A falling door on a drone's cargo box needs a pivot that never seizes, though it is washed by rain, gets no oil and opens on every delivery. The door's cheek is 1.5 mm thick with an 8.3 mm hole, and it should run 2.5 mm outside the box's end wall with about 0.5 mm of freedom each way. An M5 bolt with a 9.5 mm head fixes the pivot to the wall and is tightened fully; the load is some 40 N, and 400 are needed a year.

The bolt has to be tight while the door stays loose, so the bush takes the clamping and the door turns on it. Its length is 4.5 mm: 2.5 mm of gap, 1.5 mm of cheek and 0.5 mm of freedom.

A flange 14 mm across and 2 mm thick stands against the wall. It keeps the cheek from rubbing there and leaves the other 0.5 mm. The barrel is 8 mm, 0.3 mm smaller than the door's hole, so grit and a coat of paint do not jam it. The bolt's 9.5 mm head keeps the cheek on.

With only 40 N to carry, wear and rust decide the material. 303 stainless needs no coating that a door edge could scrape off, and it machines well. The bush is turned from bar, with a 5.2 mm bore, and parted off complete.

The part in FreeCAD (millimetres):

```python
"""Door bush."""

import FreeCAD as App
import Part
from FreeCAD import Vector

DOOR_T = 1.5
DOOR_GAP = 2.5
DOOR_FLOAT = 0.5

DOOR_PIVOT_D = 8
DOOR_BUSH_L = DOOR_GAP + DOOR_T + DOOR_FLOAT
CHAMFER = 0.2
DOOR_BUSH = [
    (2.6, 0),
    (7, 0),
    (7, DOOR_GAP - DOOR_FLOAT),
    (DOOR_PIVOT_D / 2, DOOR_GAP - DOOR_FLOAT),
    (DOOR_PIVOT_D / 2, DOOR_BUSH_L - CHAMFER),
    (DOOR_PIVOT_D / 2 - CHAMFER, DOOR_BUSH_L),
    (2.6, DOOR_BUSH_L),
]

corners = [Vector(r, 0, z) for r, z in DOOR_BUSH]
profile = Part.Face(Part.makePolygon(corners + corners[:1]))

result = profile.revolve(Vector(0, 0, 0), Vector(0, 0, 1), 360)
Part.show(result)
```
